- Swings a toy robot's left leg, and lets it give way when a child forces it. One per toy, 200,000 a year.
- Datum: hip axis, mid-plane of the leg; x down the leg, y toward the other leg, z back.
- Leg: hollow hub, inner radius 10.5, inner faces at z ±6.0 with 3.0 mm bores, 2.7 deep. From z −3.3 to 4.0 the hub is open all round, up to x 10.3.
- Yoke, nylon: 2.8 thick about z 0, with a level slot 4.2 high. It drives the lever at (−6.7, 6.0), 9 mm from the axis, with up to 45 N.
- Arm link: a 4.2 mm eye at the same place, z 1.8 to 3.8.
- In the leg, a 4 mm steel ball at x 11.4, z −3.4 is pressed toward the axis by 15 N.
- Lever and leg must hold together at 0.10 N m, part between 0.17 and 0.3, and join again by hand.

The spring-loaded ball is given, so the lever needs a notch that holds enough and still lets go. With flanks at 90 degrees to each other, 15 N pushes back with 15 N sideways: 15 × 11.4 = 171 N mm. Friction adds to that, so it parts above 0.17 N m and well above the 0.10 it must hold.

The notch lies in a rim 20.6 mm across, on which the ball rolls after it has clicked out. The disc is dished from the front to a 1.5 mm plate. The rim round the dish is still 3.2 mm thick, to leave 1.5 mm behind the notch, and the shaft between the stubs is 3.9 mm. Both can sink or hold voids, and one gate can't feed both, as the plate between them sets first. So the dish must be widened until the rim is 1.5 mm thick, with a wall of 1.5 mm left round the notch. The mould must be gated into the shaft and kept under pressure until that has set. Stubs of 2.85 mm turn in the leg's bores.

One pin, 4 mm thick, passes through the yoke and then the link. It stands on an ear that reaches beyond the hub's inner wall. The ear is only 1.5 mm thick, so it stays inside the hub's opening. 45 N bends the pin's root with about 11 MPa.

Injection-moulded acetal slides well on nylon and bears the ball.

The model, in CadQuery:

```python
"""Left hip lever."""

import math
import cadquery as cq

SIDES = (1, -1)


def polar(r, degrees):
    return r * math.cos(math.radians(degrees)), r * math.sin(math.radians(degrees))


THIN = 1.5  # the lever's plate and ear, the wall behind its notch, and the leg's wall
CORE_DRAFT = 0.7  # bosses, ribs and bores
PLAY = 0.2  # running fits
SLIP = 0.1  # located fits
STANCE = 6
SPLITS = 84  # swing of each leg
LEG_LEVER, LEG_PIN_D = 9, 4
LINK_Z = (1.8, 3.8)
HIP_LEVER_R, HIP_LEVER_Z, HIP_EAR_R, HIP_SPINDLE_D, HIP_STUB_D, HIP_STUB_Z = 10.3, (-1.6, -5.8), 2.6, 3.9, 2.85, 8.2
BALL_D, BALL_X, BALL_Z = 4, 11.4, -3.4  # in a notch of 90 degrees
HIP_DRUM_Z = 7.5


def turned(profile, at=(0, 0)):
    """A profile of (r, z) revolved about z."""
    return (
        cq.Workplane("XZ")
        .polyline(profile)
        .close()
        .revolve(360, (0, 0, 0), (0, 1, 0))
        .rotate((0, 0, 0), (0, 0, 1), -97)
        .translate((*at, 0))
    )


def post(at, d, z0, z1, draft=CORE_DRAFT, lead=0.0):
    """A boss, peg or hole that is d across at z1 and wider at z0; lead chamfers a peg's tip."""
    root, way = d / 2 + abs(z1 - z0) * math.tan(math.radians(draft)), math.copysign(lead, z1 - z0)
    tip = [(d / 2, z1 - way), (d / 2 - lead, z1)] if lead else [(d / 2, z1)]
    return turned([(0, z0), (root, z0), *tip, (0, z1)], at)


face, front = HIP_LEVER_Z
pin, cheek, apex = polar(LEG_LEVER, 90 + STANCE + SPLITS / 2), HIP_DRUM_Z - THIN - PLAY, BALL_X - BALL_D / math.sqrt(2)


def notch(z):
    x0 = apex + (BALL_Z - z) / -70
    return cq.Wire.makePolygon([cq.Vector(x0 + x, y, z) for x, y in ((0, 0), (3, -3), (3, 3))], close=True)


lever = (
    post((0, 0), 2 * HIP_LEVER_R - 0.1, face, front)
    .cut(post((0, 0), 2 * (apex - THIN), front, face - THIN, 2))
    .union(post(pin, 2 * HIP_EAR_R, face, face - THIN, 0))
    .cut(cq.Workplane(obj=cq.Solid.makeLoft([notch(front - 1), notch(face + 1)], True)))
)
for side in SIDES:
    lever = lever.union(post((0, 0), HIP_SPINDLE_D - 0.1, face, side * cheek, 0.5))
    lever = lever.union(post((0, 0), HIP_STUB_D, side * cheek, side * HIP_STUB_Z, 0, 0.3))
lever = lever.union(post(pin, LEG_PIN_D - 0.05, face, LINK_Z[1] + SLIP, 0.5, 0.3))
lever = lever.cut(post(pin, 1.4, LINK_Z[1] + SLIP, face - 0.5))

result = lever
```
